- Shuts a chemical valve and keeps the liquid out of its actuator. The same part serves air-operated and hand-operated valves.
- Datum: the valve body's top face.
- Seat: a raised ring, 12 mm bore and 17 mm outside, 3 mm below the datum. Round it is a cavity 36 mm across and 9 mm deep.
- Body: a groove 39 to 43 mm across and 2 mm deep in the top face. The actuator clamps down on everything outside 36 mm.
- Stem: its foot is 1 mm above the datum when shut and lifts 3 mm, pulling this part with it. It has a slit socket, 6.2 mm wide and 8 mm deep, with a 7 mm groove from 2 to 5 mm up. A hand valve's stem also makes 1.5 turns.
- Loads: 346 N from a spring; liquid at up to 5.5 bar.
- Media: KOH, HCl, HF, H2O2, pure water.
- Yearly need: 480.

Closing disc, flexible wall and static seal are one piece of PTFE, so no joint between them can leak. It is machined from bar; the thin fold is hollowed last, while the rest is still stiff.

- **Middle:** a disc 17 mm across and 4 mm thick covers the seat. The spring presses it with 346 N / 114 mm² = 3 MPa.
- **Web:** 0.5 mm thick, with a fold 3.5 mm deep inside. A flat web spans 9.5 mm and would stretch by 5% at each 3 mm lift; the fold opens instead.
- **Rim:** 1 mm thick under the clamp, with a tongue 1.9 mm wide and 2 mm long in the body's groove. The tongue keeps the rim from creeping inward.
- **Bead:** 6.8 mm across, it snaps through the 6.2 mm socket into its groove. It pulls the disc open, yet a hand valve's stem can turn on it without twisting the web.

The web's life at 5.5 bar has to be tested.

CAD program (build123d, mm):

```python
"""Valve diaphragm. Its z = 0 lies 27 mm below the valve body's top face; z points up to the stem."""

from build123d import *

BODY_TOP = 27
CAVITY_D = 36
SEAT_D = 17
SEAT_Z = 24
RIM_Z = 28
TONGUE_D = (39, 43)
TONGUE_H = 2
TONGUE_PLAY = 0.1
WEB_T = 0.5
WEB_FOLD = (25, 28)
BEAD_TOP = RIM_Z + 5
X = Vector(1, 0, 0)
Y = Vector(0, 1, 0)
ORIGIN = Vector(0, 0, 0)
SIDES = (-1, 1)


def outline(points, plane=Plane.XY):
    """A polygon; a third number chamfers that corner."""
    corners = []
    for before, (u, v, *edge), after in zip(points[-1:] + points[:-1], points, points[1:] + points[:1]):
        here = Vector(u, v)
        corners += [here + (Vector(*other[:2]) - here).normalized() * edge[0] for other in (before, after)] if any(edge) else [here]
    with BuildSketch(plane) as sketch:
        Polygon(*corners, align=None)
    return sketch.sketch


def turned(*points, axis=Axis.Z, mode=Mode.ADD):
    """Revolves a half section of (radius, place along the axis)."""
    across = Y if axis == Axis.X else X
    revolve(outline(points, Plane(ORIGIN, x_dir=across, z_dir=across.cross(axis.direction))), axis, mode=mode)


def ring(inner_d, outer_d, start, end, axis=Axis.Z, mode=Mode.ADD):
    turned((inner_d / 2, start), (outer_d / 2, start), (outer_d / 2, end), (inner_d / 2, end), axis=axis, mode=mode)


inner, outer = ((d - s * TONGUE_PLAY) / 2 for s, d in zip(SIDES, TONGUE_D))
with BuildPart() as part:
    turned((0, SEAT_Z), (SEAT_D / 2, SEAT_Z), (SEAT_D / 2, RIM_Z - WEB_T), (CAVITY_D / 2, RIM_Z - WEB_T), (CAVITY_D / 2, BODY_TOP),
           (inner, BODY_TOP), (inner, BODY_TOP - TONGUE_H), (outer, BODY_TOP - TONGUE_H), (outer, RIM_Z),
           (3, RIM_Z), (3, RIM_Z + 2), (3.4, RIM_Z + 2), (3.4, RIM_Z + 2.5), (2.5, BEAD_TOP), (0, BEAD_TOP))
    ring(WEB_FOLD[0] - 2 * WEB_T, WEB_FOLD[1] + 2 * WEB_T, SEAT_Z, RIM_Z)
    ring(*WEB_FOLD, SEAT_Z + WEB_T, RIM_Z, mode=Mode.SUBTRACT)

result = part.part
```
